- Core of a small driven wheel at the middle of a pipe crawler's flank. It usually hangs free and takes load when the belly meets a ridge.
- Datum: the outer face of the vehicle's side cover, z outward.
- A fixed boss, 32 mm across, reaches z = 8, and a seal housing, 28 mm across, reaches z = 12.
- The axle's shoulder, 13 mm across, is at z = 13.5. Then comes a 10 mm hexagon for 8 mm and a 10 mm pilot to z = 23.5, tapped M6.
- A rubber tyre is vulcanised onto it: 52 mm inside, from z = 1 to 23.
- Load: 120 N and 6 N m at 30 rpm.
- Wet, gritty, washed with disinfectant.
- Yearly need: 20.

The tyre should sit close to the flank, but the axle starts only 13.5 mm out. So the hub reaches back over the fixed boss. I turn it from 6061 bar and broach the hexagon; every other surface is round.

From the inner face a 35 mm recess, 7.5 deep, clears the boss by 1.5 mm on the radius and 0.5 mm at its end. A second step, 29 x 5 mm, surrounds the seal housing with a 0.5 mm gap and keeps coarse grit out. Finer grit gets through, and the seal has to stop it. Around the first recess 8.5 mm of wall remain under the tyre.

The socket is 10.3 mm deep, so its mouth seats on the axle's shoulder before the axle's end touches. It would break through the 22 mm wide body. A boss of 20 x 4 mm on the outer face leaves 3.2 mm of floor there, on which the M6 bolt and its washer bear.

The part in OpenSCAD (millimetres):

```openscad
// Middle hub. Its inner face lies on z = 0, which is z = 1 in the brief; z points outward.
//
// WHEEL_SEAT, AXLE_SEAT and MID_X count from the vehicle's middle plane, 38 mm inside the brief's datum.

$fn = 96;
eps = 0.01;

CLEARANCE_M6 = 6.6;  // ISO 273
LEAD = 0.5;  // lead-in chamfer
TIP_ROOM = 0.3;  // between a spigot's end and the floor of its bore, so that only its shoulder seats
DRIVE_HEX = 10;
HEX_PLAY = 0.06;

// holds the outer seal, and forms a labyrinth with the wheel
SEAL_NOSE_D = 28;
NOSE_GAP = 0.5;
WHEEL_RECESS = 5;
WHEEL_SEAT = 46.5;
AXLE_HEX_L = 8;
SHORT_END = 10;
AXLE_SEAT = WHEEL_SEAT + WHEEL_RECESS;
SPACER_L = 44;
MID_W = 22;
MID_CORE = 26;
MID_X = 39;
MID_BOSS = [20, 4];  // diameter, height
RECESS_D = 35;

web = WHEEL_SEAT - MID_X;
boss = MID_BOSS[0];
proud = MID_BOSS[1];

// Opens downward at z and runs up to z + depth.
module bore(z, d, depth) {
    translate([0, 0, z - eps])
        cylinder(d = d, h = depth + eps);
}

module hexagon(across, z0, z1) {
    translate([0, 0, z0])
        cylinder(r = across / 2 / cos(30), h = z1 - z0, $fn = 6);
}

// Takes an axle's end from z on; the bolt draws its mouth onto the axle's shoulder.
module axle_socket(z, length) {
    bore(z, DRIVE_HEX, length + TIP_ROOM);
    bore(z, CLEARANCE_M6, 2 * SPACER_L);
    hexagon(DRIVE_HEX + HEX_PLAY, z - eps, z + AXLE_HEX_L + 0.3);
}

module body() {
    rotate_extrude()
        polygon([
            [RECESS_D / 2, LEAD],
            [RECESS_D / 2 + LEAD, 0],
            [MID_CORE, 0],
            [MID_CORE, MID_W],
            [boss / 2, MID_W],
            [boss / 2, MID_W + proud - LEAD],
            [boss / 2 - LEAD, MID_W + proud],
            [0, MID_W + proud],
            [0, web],
            [RECESS_D / 2, web]
        ]);
}

difference() {
    body();
    bore(web, SEAL_NOSE_D + 2 * NOSE_GAP, WHEEL_RECESS);
    axle_socket(AXLE_SEAT - MID_X, SHORT_END);
}
```
